Between each two neighbouring drawers of a cabinet slides a bar that lets only one open; three are stacked on one another, so 60,000 a year. Heights count from the lower drawer's ramp underside, depths from the guides' centre line. Ramps are 30 mm high, 313 apart, with noses 2 mm behind that line, 13.8 high, then a 30 degree slope. Guides are 8 mm bushes at 68 and 276. At rest the bar reaches over the foot of the lower ramp's slope, and 2 mm below the upper ramp just ahead of its nose. Raised 14 mm, it must stop the upper ramp against 220 N; held down, the lower one. Ramps start 6.1 mm from the bar's face and drawer walls 17.1; a lock bar between them has windows 16 wide. The bar must fall back by its own weight and pass its lift on to the next.

Two pins on a thin plate, 60,000 times a year, suit die casting in zinc: the pins come with the bar, and its weight, about 0.15 kg, brings it down.

The plate is 313 mm long, the drawers' pitch, so the bars stand end to end and each lifts the next. It is 25 wide and 3 thick. The pins are 289 mm apart and offset 3.5 mm to opposite sides of the centre line, which puts the stop pin ahead of the nose and the lift pin over the slope. Turned end for end the bar is the same, so it can't be fitted wrongly.

The pins are 12 mm long and overlap a ramp by 5.9. A tug on the slope presses a pin with up to 220 / sin 30° = 440 N, 9.05 mm from the plate: 440 x 9.05 / 27.3 mm³ = 146 MPa at the root, 6.6 mm across and cored at 3 mm, against a yield of about 200. The slots, 27 x 9 mm, let the bar rise 3 mm beyond its 14 mm lift and still have 1 mm spare at each end, so the bar rests on the one below and not on its bushes.

CAD program (CadQuery, mm):

```python
"""Interlock bar. Origin in the middle of the face away from the pins; X points to the cabinet's front, Y up, Z to the drawers.
The height constants put the lower ramp's underside at RAMP_Z, not at 0."""

import cadquery as cq

BAR_T = 3
PITCH = 313
BAR_W = 25
LIFT = 14
OVERLIFT = 3
PIN_OFFSET = 3.5
UNDER_GAP = 2
PIN_D = 6
PIN_L = 12
ROOT_D, ROOT_R, CORE_D, CORE_L = 6.6, 0.4, 3, 9  # a cast pin is cored, and thicker at its root by its own draft and the ramp's
BUSH_D = 8
BUSH_Z = 168
GUIDE_PLAY = 0.5
END_GAP = 1
RAMP_Z = 100
RAMP_H = 30
DRAFT = 1
STOP_PIN_Z, LIFT_PIN_Z = RAMP_Z - UNDER_GAP - PIN_D / 2, RAMP_Z + RAMP_H + PIN_D / 2 - LIFT
STACK_Z, PIN_SPAN = (STOP_PIN_Z + LIFT_PIN_Z + PITCH) / 2, PITCH + STOP_PIN_Z - LIFT_PIN_Z  # a bar's middle, and from pin to pin
BAR_PINS = [(s * PIN_OFFSET, s * PIN_SPAN / 2) for s in (-1, 1)]  # lift pin, stop pin
SLOT_DROP = (LIFT + OVERLIFT) / 2
SLOT_SPAN = 2 * (STACK_Z + SLOT_DROP - BUSH_Z)

outline = cq.Sketch().rect(BAR_W, PITCH).vertices().fillet(BAR_T / 2)
pins = (
    cq.Workplane("XY")
    .workplane(offset=BAR_T)
    .pushPoints(BAR_PINS)
    .circle(ROOT_D / 2)
    .extrude(PIN_L, taper=DRAFT)
)
slots = (
    cq.Workplane("XY")
    .pushPoints([(0, -SLOT_SPAN / 2), (0, SLOT_SPAN / 2)])  # it stands on the bar below, and doesn't hang on its guides
    .slot2D(BUSH_D + LIFT + OVERLIFT + 2 * END_GAP, BUSH_D + 2 * GUIDE_PLAY, 90)
    .extrude(BAR_T, taper=-2 * DRAFT)
)
cores = (
    cq.Workplane("XY")
    .pushPoints(BAR_PINS)
    .circle(CORE_D / 2)
    .extrude(CORE_L, taper=2 * DRAFT)
)

bar = (
    cq.Workplane("XY")
    .placeSketch(outline)
    .extrude(BAR_T, taper=DRAFT)
    .union(pins)
    .edges("%CIRCLE")
    .filter(lambda e: e.radius() > BAR_T)  # root and tip of each pin, not the bar's corners
    .fillet(ROOT_R)
    .cut(slots)
    .cut(cores)
)

result = bar
```
